Front half of a toy puppy's head, glossy, 100,000 a year. Datum: the foot of the neck; x sideways, y up the neck, z forward, in mm.

- Rear half: joins at z 0. Screws of 2 mm come from behind, out of tubes that end at z 9, (±14, 66.3), and z 14, (±22, 22).
- Eyes: 24.4 across, centres (±22, 49, 21.6), facing 39° outward and 18.5° up. Their 26.8 flanges lie inside, 2.6 back.
- Muzzle and jaw: seat on a plane through y 27, z 31.2, its top leaning 15° forward. Screw bosses of 4.1 at (±13, 28), (±9, 13.3).
- Circuit board at z 15.6, screws at (0, 53.5), (0, 30.5).
- Microphone in an 8 x 4 rubber boot at y 19.2, listening through the mouth.
- Neck post 15.2 across, with a flange from y 10; the head stands at y 5.55.
- Touch foil under the forehead.
- Ears: soft roots, 3 thick and 17 wide, lie in the rear half at (±29.5, 63), turned 45°. This half's edge clamps them at z 0; the pegs through them end at z 4.
- Push at the crown, sideways: 70 N.

A buyer looks at this part first, so it is moulded in ABS in a polished tool, with every screw entering from behind or inside.

The eyes face outward and up, but the tool opens straight forward. Their openings are therefore drawn along z, slanted to the eye's plane, and need no slides. Flat seats inside take the flanges, and a shallow dish surrounds each eye.

The snout's seat is a flat, 2 mm thick. Four sockets, 0.4 mm deep at their lower edge, place the bosses of muzzle and jaw, and 6.5 mm pads behind them take the screw heads. Above the jaw's screws a walled socket grips the microphone's boot, 0.3 mm under its size, with a 4.2 x 2.2 mm slot into the mouth.

Two bosses carry the board and four meet the rear half's tubes. A 1 mm lip lines up the joint. Half of the neck's bore and of the ring on which the head stands are formed at the bottom edge.

The model, in CadQuery:

```python
"""Face shell."""

import math
import cadquery as cq


class Bead:
    """An egg-like body. Called with a point (along, across, deep), it tells about how far outside that lies."""

    def __init__(self, length, width, depth, full, taper):
        self.length = length  # from its widest place to each end
        self.width = width  # half the width
        self.depth = depth  # to each side of its parting
        self.full = full  # toward each of those five: 2 is an ellipse, 3 is nearly square
        self.taper = taper  # how the width and the two depths grow along it

    def __call__(self, along, across, deep):
        run = min(max(2 * along / sum(self.length), -1.5), 1.5)
        u = abs(along / self.length[along > 0]) ** self.full[along > 0]
        v = abs(across / self.width / math.exp(self.taper[0] * run)) ** self.full[2]
        w = abs(deep / self.depth[deep > 0] / math.exp(self.taper[1 + (deep > 0)] * run)) ** self.full[3 + (deep > 0)]
        return ((u + v + w) ** 0.4 - 1) * (sum(self.length) + 2 * self.width + sum(self.depth)) / 6


WALL = 2
RIB = 1.2
DRAFT = 0.6
FAR = 150  # beyond every piece
LIP, LIP_HIGH, LIP_PLAY = 1, 1, 0.1  # stepped joint of two shells
PLAY = 0.1  # a side, where one moulding is located in another
PILOT, SCREW_HOLE, BOSS = 1.7, 2.3, 4.1  # for 2 mm tapping screws; the pilot hole at its mouth
TOWER = 6.5
SKULL_Y, SKULL = 38.2, Bead((32.3, 37.8), 39.3, (31, 35.2), (3, 2, 2.3, 2, 2.8), (-0.05, 0.09, 0))
SNOUT_Y, SNOUT_Z, SNOUT = 22.3, 25.2, Bead((14.9, 23.6), 27.6, (15, 21.8), (2.4, 2, 2, 2, 2.3), (-0.12, 0, 0.2))
EYE_AT, EYE_YAW, EYE_PITCH = (22, 49, 21.6), 39, 18.5
EYE_R = 12.2
EYE_SEAT = 2.6
EYE_FLANGE = 1.2
EYE_DISH_R = 45  # the hollow round each eye
MUZZLE_Y, MUZZLE_Z, MUZZLE_LEAN = 27, 31.2, 15  # the plane where muzzle and jaw meet the face
MUZZLE_SCREW, JAW_SCREW = (13, 28), (9, 13.3)
SOCKET_DEEP, SOCKET_FLOOR = 0.4, 1.8  # where their bosses enter the face
HEAD_SCREWS = ((14, 66.3, 9, 20), (22, 22, 14, 26.5))  # x, y, where tower and boss meet, end of the pilot hole
EAR_ROOT = (29.5, 63)
EAR_ROOT_TURN = 45
EAR_HEAD = 17
MIC_Y = 19.2
MIC_SEAT = 26.5
MIC_PORT = (4.2, 2.2)
BOOT_D = 8
BOOT_H = 4
MAIN_Y = 42
MAIN_Z = 15.6
MAIN_SCREW = 11.5
COLLAR_H = 5.5
POST = 15.2
POST_TOP = 22.2
NECK_FLANGE = 18.4
NECK_FLANGE_Y = 10
THRUST_RING = 21
NECK_PLAY = 0.15


def sin(degrees):
    return math.sin(math.radians(degrees))


def cos(degrees):
    return math.cos(math.radians(degrees))


def tan(degrees):
    return math.tan(math.radians(degrees))


def pair(x, y):
    return [(x, y), (-x, y)]


def blend(a, b, radius):
    """Two bodies as one, with a fillet between them."""
    return min(a, b) - max(radius - abs(a - b), 0) ** 2 / (4 * radius)


class Form:
    """A sculpted body: how far outside it a point lies, its centre and rough size, where its seam is, and how closely its skin follows it."""

    def __init__(self, reach, centre, size, seam, around, within):
        self.reach = reach
        self.centre = centre
        self.size = size
        self.seam = seam
        self.around = around
        self.within = within


def spot(form, way):
    """Where a ray from the centre leaves the body, and the normal there."""
    def on_ray(t):
        return [c + t * v for c, v in zip(form.centre, way)]
    near, far = 0.2, 1.8
    for _ in range(6):
        middle = (near + far) / 2
        near, far = (middle, far) if form.reach(*on_ray(middle)) < 0 else (near, middle)
    inner, outer = form.reach(*on_ray(near)), form.reach(*on_ray(far))
    x, y, z = on_ray(near + (far - near) * inner / (inner - outer))
    steps = ((0.3, 0, 0), (0, 0.3, 0), (0, 0, 0.3))
    return (x, y, z), [form.reach(x + i, y + j, z + k) - form.reach(x - i, y - j, z - k) for i, j, k in steps]


def under(form, way, inset):
    """That place, moved in by a wall."""
    place, normal = spot(form, way)
    depth = inset / math.hypot(*normal)
    return tuple(p - n * depth for p, n in zip(place, normal))


def ring(form, rise, inset):
    a, b, c = form.size
    turns = [form.seam + 360 * k / form.around for k in range(form.around)]
    return [under(form, (a * cos(rise) * cos(turn), b * cos(rise) * sin(turn), c * sin(rise)), inset) for turn in turns]


def loop(points):
    points = [cq.Vector(*p) for p in points]
    return cq.Wire.assembleEdges([cq.Edge.makeSpline(points, periodic=True, parameters=list(range(len(points) + 1)))])


def faired(rings, within):
    """One smooth skin over rings of points, filled; the first and the last ring are its poles."""
    rings = [rings[0][:1] * len(rings[0]), *rings[1:-1], rings[-1][:1] * len(rings[0])]
    grid = [[cq.Vector(*p) for p in points + points[:1]] for points in rings]
    face = cq.Face.makeSplineApprox(grid, tol=within, minDeg=3, maxDeg=3)
    block = cq.Solid.makeBox(2 * FAR, 2 * FAR, 2 * FAR, cq.Vector(-FAR, -FAR, -FAR))
    # the skin parts the block into the body and all that is round it
    body = min(block.split(face).Solids(), key=lambda s: s.Volume())
    return cq.Workplane(obj=body)


def skin(form, inset=0):
    count = 3 * form.around // 4
    return faired([ring(form, -90 + 180 * k / count, inset) for k in range(count + 1)], form.within * (2 if inset else 1))


def rim(form, inset, start, end):
    """The body's outline at its parting, moved in and drawn up from one height to another."""
    outline = loop([(x, y, start) for x, y, _ in ring(form, 0, inset)[::2]])
    return cq.Workplane(obj=cq.Solid.extrudeLinear(outline, [], cq.Vector(0, 0, end - start)))


def beyond(plane, offset=0):
    """All that lies on the plane's +z side."""
    return cq.Workplane(plane).workplane(offset=offset).rect(2 * FAR, 2 * FAR).extrude(FAR)


def slanted(plane, *rounds):
    """A cone whose ends are circles (radius, height) parallel to the plane, but whose axis runs along z, the way that a mould opens."""
    return cq.Solid.makeLoft(
        [cq.Wire.makeCircle(r, plane.origin + cq.Vector(0, 0, high / plane.zDir.z), plane.zDir) for r, high in rounds],
        True,
    )


def peg(points, d, tip, root, draft=DRAFT):
    """Bosses, pins or holes along z: d across at the tip, and wider by their draft toward the root."""
    high, start, way = abs(root - tip), cq.Vector(0, 0, tip), cq.Vector(0, 0, root - tip)
    if draft:
        body = cq.Solid.makeCone(d / 2, d / 2 + high * tan(draft), high, start, way)
    else:
        body = cq.Solid.makeCylinder(d / 2, high, start, way)
    return cq.Workplane("XY").pushPoints(points).eachpoint(lambda loc: body.moved(loc))


def pilot(points, mouth, end):
    """The hole for a tapping screw; it narrows by its draft."""
    return peg(points, PILOT - 2 * abs(end - mouth) * tan(DRAFT), end, mouth)


EYE_AXIS = (sin(EYE_YAW) * cos(EYE_PITCH), sin(EYE_PITCH), cos(EYE_YAW) * cos(EYE_PITCH))
EYE_PLANE = cq.Plane(origin=EYE_AT, normal=EYE_AXIS)
MUZZLE_PLANE = cq.Plane(origin=(0, MUZZLE_Y, MUZZLE_Z), xDir=(1, 0, 0), normal=(0, -sin(MUZZLE_LEAN), cos(MUZZLE_LEAN)))
EAR_TURNS = [(side, 90 + side * (EAR_ROOT_TURN - 90)) for side in (1, -1)]
EAR_ROOTS = [
    cq.Plane(origin=(side * EAR_ROOT[0], EAR_ROOT[1], 0), xDir=(cos(turn), sin(turn), 0), normal=(0, 0, 1))
    for side, turn in EAR_TURNS
]
MAIN_SCREWS = [(0, MAIN_Y + way * MAIN_SCREW) for way in (1, -1)]


def head_reach(x, y, z):
    """The skull, dished round each eye, and the snout that grows out of it."""
    off = (math.hypot(x, 3) - EYE_AT[0], y - EYE_AT[1], z - EYE_AT[2])
    out = sum(a * b for a, b in zip(off, EYE_AXIS))
    dish = out - (sum(a * a for a in off) - out ** 2 - EYE_R ** 2) / (2 * EYE_DISH_R)
    return blend(-blend(-SKULL(y - SKULL_Y, x, z), -dish, 2), SNOUT(y - SNOUT_Y, x, z - SNOUT_Z), 4)


HEAD_FORM = Form(head_reach, (0, SKULL_Y, 0), (39, 35, 36), 90, 112, 0.2)


def socket_floor(y):
    """Where a boss of the muzzle or the jaw stands on the face."""
    return MUZZLE_Z + (y - MUZZLE_Y - BOSS / 2) * tan(MUZZLE_LEAN) - SOCKET_DEEP


def eye_cone(radius, *heights):
    """Round the left eye, with draft toward the inside of the head."""
    return slanted(EYE_PLANE, *((radius - 0.07 * high, high) for high in heights))


def both_eyes(shape):
    return cq.Workplane(obj=shape).mirror("YZ", union=True)


def neck_bearing(root):
    """A pad on the floor of a head shell, from the parting to the wall; it is taken out of the hollow."""
    long, wide = POST + 2 * (NECK_PLAY + WALL), 2 * (NECK_FLANGE_Y - NECK_PLAY)
    grow = 2 * root * tan(DRAFT)
    return (
        cq.Workplane("XY")
        .rect(long, wide)
        .workplane(offset=root)
        .rect(long + grow, wide + grow)
        .loft(ruled=True)
    )


def thrust_ring():
    """The flat by which the face stands on the collar."""
    seat = cq.Plane(origin=(0, COLLAR_H + PLAY / 2, 0), xDir=(1, 0, 0), normal=(0, cos(DRAFT), -sin(DRAFT)))
    return cq.Workplane("XZ").circle(THRUST_RING / 2).extrude(-(NECK_FLANGE_Y - 1)).intersect(beyond(seat))


def neck_bore():
    return cq.Workplane("XZ").circle(POST / 2 + NECK_PLAY).extrude(-(POST_TOP + 1))


def face_outside():
    face = skin(HEAD_FORM).union(thrust_ring()).cut(beyond(MUZZLE_PLANE))
    for x, y in (MUZZLE_SCREW, JAW_SCREW):
        face = face.cut(peg(pair(x, y), BOSS + 2 * PLAY, socket_floor(y), MUZZLE_Z + 5))
    return face


def face_inside():
    # the lip, broken at the neck and the ears
    joint = rim(HEAD_FORM, LIP + LIP_PLAY / 2, -LIP_HIGH, 0)
    for root in EAR_ROOTS:
        joint = joint.cut(cq.Workplane(root).box(4 * WALL, EAR_HEAD + 1, 4 * LIP_HIGH))
    joint = joint.cut(cq.Workplane("XY").box(NECK_FLANGE + 2 * WALL, 2 * (NECK_FLANGE_Y + WALL), 4 * LIP_HIGH))

    parting = cq.Workplane("XY").rect(2 * FAR, 2 * FAR).extrude(-FAR).cut(joint)

    room = (
        skin(HEAD_FORM, WALL)
        .cut(beyond(MUZZLE_PLANE, -WALL))
        .cut(neck_bearing(MUZZLE_Z))
        .cut(both_eyes(slanted(EYE_PLANE, (EYE_R + 2, -EYE_SEAT), (EYE_R + 2.3, 3))))  # flat seats for the eyes
        .union(both_eyes(eye_cone(EYE_R + EYE_FLANGE + 2 * PLAY, -EYE_SEAT - 2, -EYE_SEAT)))
        .union(both_eyes(eye_cone(EYE_R + PLAY / 2, -EYE_SEAT - 1, 1.5)))
    )
    for x, y, tip, end in HEAD_SCREWS:
        room = room.cut(peg(pair(x, y), BOSS, tip, end + 10)).union(pilot(pair(x, y), tip, end))
    room = room.cut(peg(MAIN_SCREWS, BOSS, MAIN_Z, MUZZLE_Z + 5)).union(pilot(MAIN_SCREWS, MAIN_Z, MUZZLE_Z - WALL))
    for x, y in (MUZZLE_SCREW, JAW_SCREW):
        floor = socket_floor(y)
        room = room.cut(peg(pair(x, y), TOWER, floor - SOCKET_FLOOR, MUZZLE_Z + 3))
        room = room.union(peg(pair(x, y), SCREW_HOLE, floor, floor - SOCKET_FLOOR - 1, 0))

    # socket of the microphone
    mic = [(0, MIC_Y)]
    port = cq.Workplane("XY", origin=(0, MIC_Y, MIC_SEAT)).slot2D(*MIC_PORT).extrude(MUZZLE_Z - MIC_SEAT)
    return (
        room.cut(peg(mic, BOOT_D + 2 * RIB, MIC_SEAT - BOOT_H, MUZZLE_Z))
        .union(peg(mic, BOOT_D - 0.3, MIC_SEAT, MIC_SEAT - BOOT_H))
        .union(port)
        .union(parting)
        .union(neck_bore())
    )


outside = face_outside()
inside = face_inside()

result = outside.cut(inside)
```
